Four of these per machine, 4,800 a year. Each takes sugar from a canister, houses the metering auger and hands the grains to an air stream.

Datum: motor face y = 0, foot z = 0, middle x = 0; mm.

- Auger 20 thick, along y at z 22, from y 2.5 to 82; it has a thin neck at y 64 to 72, where air should cross. Plain bearing, 60 rpm, no grease. An O-ring, 17 x 2, sits on it at y 15, in a groove 17 thick at its root, and seals against the bore.
- Gearmotor, 1 N m: four M3 on a 34 square round the auger's axis.
- Canister above, centred on y 34: spout 40 thick, 22 deep, open below. Its O-ring, 40 x 3, is held down by a plate on two M3 screws, at (-22, 8) and (22, 60).
- Hose barbs M10 x 1, thread 10 long, one on each side.
- Rack below: M4 at x ±20, y 55.

Blocks stand 108 apart; keep to 65 wide. Air up to 0.06 bar. Food contact.

The auger runs straight in the block, so the material must be a dry bearing and suit food. Acetal is both, though its wear against the auger, which is also acetal, is to be tested. The block is sawn from planed bar and then bored and tapped from five sides; a solid this thick would sink and warp if moulded.

It measures 56 x 94 x 62 mm. The auger's bore is 20.2 mm, blind at 83 mm, which leaves an 11 mm end wall and one end to seal. A lead-in helps the auger's seal enter.

From the top come the 45 mm seal recess, 4 mm deep, the 40.6 mm socket, 22 mm deep, and the 18 mm inlet down to the auger.

A 6 mm airway crosses at y 68 and z 14. The bore's lowest point is at z 11.9, so the air sweeps the bottom of the neck, where grains collect. Both ends take a barb, so one hose line can pass through all four blocks.

The model, in build123d:

```python
"""Auger block. Air blows across the end of the auger, and takes the sugar along."""

import math
from build123d import *

GEARMOTOR_HOLES = 34
BLOCK, AUGER_Z, INLET_Y, SOCKET, BLOCK_SCREWS = (56, 94, 62), 22, 34, (40, 22), [(-20, 55), (20, 55)]
AIRWAY_AT = (68, 14)
AIRWAY_D = 6
BARB_THREAD = 10
SOCKET_SEAL = (45, 4)
BORE_LEAD = 0.8
AUGER_D = 20
AUGER_SPAN = (2.5, 82)
SUGAR_IN = 18
SPOUT_SCREWS = [(-22, -26), (22, 26)]
UP = (0, 0, 1)
DOWN = (0, 0, -1)
RIGHT = (1, 0, 0)
BACK = (0, 1, 0)
PITCH = {3: 0.5, 4: 0.7, 5: 0.8, 6: 1, 8: 1.25}


def at(x, y, z, way=UP, across=None):
    """A place whose z points along way."""
    return Location(Plane((x, y, z), across or (BACK if way[0] else RIGHT), way))


def corners(w, h, middle=(0, 0)):
    return [(middle[0] + i * w / 2, middle[1] + j * h / 2) for i in (-1, 1) for j in (-1, 1)]


def shifted(spots, by):
    return [(x + by[0], y + by[1]) for x, y in spots]


def outline(points):
    """A face through points; a third number rounds that corner."""
    spots, turns = [Vector(*p[:2]) for p in points], []
    for k, point in enumerate(points):
        here, radius = spots[k], point[2] if len(point) > 2 else 0
        u, v = (spots[k - 1] - here).normalized(), (spots[(k + 1) % len(spots)] - here).normalized()
        half = math.radians(u.get_angle(v)) / 2
        turns.append([here + u * (radius / math.tan(half)), here + (u + v).normalized() * (radius / math.sin(half) - radius), here + v * (radius / math.tan(half))] if radius else [here])
    arcs = [Edge.make_three_point_arc(*turn) for turn in turns if len(turn) == 3]
    lines = [Edge.make_line(a[-1], b[0]) for a, b in zip(turns, turns[1:] + turns[:1]) if (a[-1] - b[0]).length > 1e-6]
    return Face(Wire(arcs + lines))


def pad(plane, section, length, mode=Mode.ADD):
    """Extrudes a section along its plane's normal."""
    with BuildSketch(plane) as sketch:
        add(section)
    extrude(sketch.sketch, length, mode=mode)


def spin(section, mode=Mode.ADD):
    """Revolves a half section about z."""
    with BuildSketch(Plane.XZ) as sketch:
        add(section)
    revolve(sketch.sketch, Axis.Z, mode=mode)


def rounds(plane, spots, d, length, mode=Mode.ADD, taper=0):
    with BuildSketch(plane) as sketch:
        with Locations(*spots):
            Circle(d / 2)
    extrude(sketch.sketch, length, taper=taper, mode=mode)


def holes(plane, spots, d, depth):
    """Holes from a plane into the material behind it."""
    rounds(plane, spots, d, -depth, Mode.SUBTRACT)


def tapped(plane, spots, d, depth):
    """Blind threads, drilled three pitches deeper."""
    holes(plane, spots, d, depth)
    holes(plane, spots, d - PITCH[d], depth + 3 * PITCH[d])


def oblong(x, y, r=0):
    """A rectangle over the spans x and y."""
    return outline([(x[0], y[0], r), (x[1], y[0], r), (x[1], y[1], r), (x[0], y[1], r)])


def facing(way, distance, across=None):
    """The plane that looks along way, at that distance from the origin."""
    return Plane(at(*(Vector(way) * distance), way, across))


def round_piece(section):
    with BuildPart() as piece:
        spin(section)
    return piece.part


MOTOR_SPOTS = corners(GEARMOTOR_HOLES, GEARMOTOR_HOLES)

width, length, height = BLOCK
r, depth, top = AUGER_D / 2 + 0.1, AUGER_SPAN[1] + 1, Plane.XY.offset(height)
with BuildPart() as block:
    pad(Plane.XY, oblong((-width / 2, width / 2), (0, length)), height)
    add(at(0, 0, AUGER_Z, BACK) * round_piece(outline([(0, 0), (r + BORE_LEAD, 0), (r, BORE_LEAD), (r, depth), (0, depth)])), mode=Mode.SUBTRACT)
    holes(top, [(0, INLET_Y)], *SOCKET_SEAL)
    holes(top, [(0, INLET_Y)], SOCKET[0] + 0.6, SOCKET[1])
    holes(top, [(0, INLET_Y)], SUGAR_IN, height - AUGER_Z)
    for side in (-1, 1):
        mouth = Plane(at(side * width / 2, *AIRWAY_AT, (side, 0, 0)))
        holes(mouth, [(0, 0)], 10, BARB_THREAD + 2)  # M10 x 1 for the hose barb
        holes(mouth, [(0, 0)], 9, BARB_THREAD + 5)
        holes(mouth, [(0, 0)], AIRWAY_D, width / 2)
    tapped(Plane.XZ, shifted(MOTOR_SPOTS, (0, AUGER_Z)), 3, 8)
    tapped(facing(DOWN, 0), [(x, -y) for x, y in BLOCK_SCREWS], 4, 10)
    tapped(top, shifted(SPOUT_SCREWS, (0, INLET_Y)), 3, 8)

result = block.part
```
